- Holds an end switch under the tilt joint of a water cannon.
- Datum: the tilt axis. h is down from it, y rearward, z along it toward the nozzle, mm.
- Fixing face: the aluminium housing's flat underside at h 43, y ±28, z −22 to 18. Behind it is a round chamber of 76 mm diameter on the axis.
- Past the housing its cap lies flush with that underside, at h 43, up to z 24. From there a fixed barrel of 75 mm diameter runs to z 52.
- The switch is M8 × 1, 36 long, 12 g, with two nuts 13 across flats. It senses up to 4 mm ahead.
- It must see two screw heads of 13 mm diameter that turn with the nozzle, at z 74.5 to 87.5 and 44 to 52 from the axis, as each passes straight below.
- A curved pipe below has its crest at h 64, y 0, z −17, and falls away toward the nozzle.
- Spray and vibration; 100 a year.

The switch has to lie under the axis between barrel and pipe, so I set it along z at h 50, y 0, facing the sides of the passing heads. Its block spans h 43 to 57, clear of the pipe, and z 48 to 58, so the switch can be set about 1 mm from the heads.

The fixing screws can't sit at y 0, where the housing's wall is only 5 mm thick. At y −22 it is 43 − √(38² − 22²) = 12 mm, enough for M4 threads. So a 10 mm thick arm, 14 mm wide, runs along that side with two 4.5 mm holes and turns across to the block at its end. A 6 mm slope fills the inner corner and stops short of the switch's rear nut.

At 100 a year a mould isn't worth its price. Sintered PA12 makes arm and block in one piece, and it doesn't rust.

The model, in CadQuery:

```python
"""Tilt switch holder. Hangs under the tilt housing; its switch sees the screw heads that turn with the nozzle at both ends of the range.
The origin is on the tilt axis. x points up, so h is -x; y and z are as in the brief."""

import cadquery as cq

CLEAR = {3: 3.4, 4: 4.5, 5: 5.5, 6: 6.6, 8: 9.0, 10: 11.0}
TILT_BOX = (86, 96, 20)
TILT_HOLDER_SCREWS = [(-22, -17), (-22, -1)]
TILT_SWITCH_X = -50
HOLDER_T = 10


def rounded(plane, points, depth, radius):
    return plane.polyline(points).close().extrude(depth).edges("|X").fillet(radius)


under = cq.Workplane("YZ", origin=(-TILT_BOX[0] / 2, 0, 0))
holder = rounded(under, [(-29, -24), (-15, -24), (-15, 42), (-9, 48), (9, 48), (9, 58), (-29, 58)], -HOLDER_T, 3)
shelf = rounded(
    cq.Workplane("YZ", origin=(-TILT_BOX[0] / 2, 0, 0)),
    [(-9, 48), (9, 48), (9, 58), (-9, 58)],
    2 * (TILT_SWITCH_X + TILT_BOX[0] / 2),
    3,
)
holder = holder.union(shelf)

screws = (
    cq.Workplane("YZ", origin=(-TILT_BOX[0] / 2, 0, 0))
    .pushPoints(TILT_HOLDER_SCREWS)
    .circle(CLEAR[4] / 2)
    .extrude(-HOLDER_T)
)
switch = cq.Workplane("XY", origin=(TILT_SWITCH_X, 0, 58)).circle(8.4 / 2).extrude(-10)

result = holder.cut(screws).cut(switch)
```
